Seat for the light detector inside a sealed sun-measuring tube.

- Surroundings: a tube bore of Ø35. Light baffles press on the front and a drying cap on the rear, 21 mm apart. Datum: the rear end.
- Detector: Ø16 × 6, facing forward and flush with the front, with wires from its back.
- The wires join a 2.5 mm lead that leaves sideways through the tube's wall, 4 mm from the rear.
- On the same side, 12.5 mm from the rear, an M3 screw comes through the wall. It must fix both this part and a small box outside.
- The drying capsule behind must also dry the air in front of the detector.
- Stray light must not reflect toward the detector.
- Duty: still, outdoors, heated by the sun. 200 a year.

The space between baffles and cap sets the length at 21 mm, so the holder is clamped endways as part of the stack. At Ø34.8 it slides into the bore with 0.2 mm to spare.

I turn it from 6061, whose solid body spreads heat round the detector, and anodise it black against stray light.

The front pocket is 16.1 mm wide and 6 mm deep, so the detector lies flush and is bonded in. An 8 mm hole behind it leads the wires to a room of Ø20 × 8 at the rear, where they join the lead. A 5 mm side hole, 4 mm from the rear, lets the lead out.

The M3 thread at 12.5 mm is blind and lies in solid metal between pocket and room. Its screw stops the holder turning and keeps the side hole in line with the tube's.

A 3 mm air hole runs from the front face, beside the pocket, and breaks into the rear room. Through it the capsule dries the optics too.

CAD program (CadQuery, mm):

```python
"""Detector holder."""

import math
import cadquery as cq

PITCH = {3: 0.5, 4: 0.7, 5: 0.8, 6: 1, 8: 1.25}  # ISO coarse threads
EDGE = 0.3
TUBE_ENDS = (-89, 81)
SPIGOT = 7
BAFFLE_L = 45
STACK_D = 34.8
HOLDER_Z = TUBE_ENDS[0] + SPIGOT
HOLDER_L = TUBE_ENDS[1] - SPIGOT - 3 * BAFFLE_L - HOLDER_Z
THERMOPILE, WIRE_WAY = (16, 6), 8
AIR_WAY, AIR_WAY_R, AIR_WAY_DEEP = 3, 10.5, 15  # past the detector, from the optics to the drying capsule
BOX_SCREW_Z = -69.5
OUTLET_Z = -78
OUTLET_D = 5


def revolved(points):
    """A solid about the z axis from a line of (diameter, z)."""
    return (
        cq.Workplane("XZ")
        .polyline([(d / 2, z) for d, z in points])
        .close()
        .revolve(360, (0, 0, 0), (0, 1, 0))
    )


def drill_point(d):
    return d / 2 / math.tan(math.radians(59))


def drilled_hole(d, depth):
    """A blind hole with the drill's point."""
    return revolved([(0, 1), (d, 1), (d, -depth), (0, -depth - drill_point(d))])


def tapped_hole(d, depth):
    """A blind thread, drilled two pitches deeper than it is tapped."""
    pitch = PITCH[d]
    core, drilled = d - pitch, depth + 2 * pitch
    return revolved([(0, 1), (d, 1), (d, -depth), (core, -depth), (core, -drilled), (0, -drilled - drill_point(core))])


HOLDER_ROOM = (20, 8)  # for the wires

holder = (
    cq.Workplane("XY")
    .circle(STACK_D / 2)
    .extrude(HOLDER_L)
    .edges("%CIRCLE")
    .chamfer(EDGE)
)

# seat of the thermopile
holder = (
    holder.cut(
        cq.Workplane("XY", origin=(0, 0, HOLDER_L - THERMOPILE[1]))
        .circle((THERMOPILE[0] + 0.1) / 2)
        .extrude(THERMOPILE[1] + 1)
    )
    .faces(">Z")
    .edges(cq.selectors.RadiusNthSelector(0))
    .chamfer(EDGE)
)

# way and room for the wires
holder = holder.cut(cq.Workplane("XY").circle(WIRE_WAY / 2).extrude(HOLDER_L))
holder = holder.cut(cq.Workplane("XY").circle(HOLDER_ROOM[0] / 2).extrude(HOLDER_ROOM[1]))

# outlet, box screw and air way
holder = holder.cut(
    cq.Workplane("YZ", origin=(-STACK_D / 4, 0, OUTLET_Z - HOLDER_Z))
    .circle(OUTLET_D / 2)
    .extrude(-STACK_D / 2)
)
holder = holder.cut(
    tapped_hole(3, 6.5)
    .rotate((0, 0, 0), (0, 1, 0), -90)
    .translate((-STACK_D / 2, 0, BOX_SCREW_Z - HOLDER_Z))
)
holder = holder.cut(drilled_hole(AIR_WAY, AIR_WAY_DEEP).translate((AIR_WAY_R, 0, HOLDER_L)))

result = holder
```
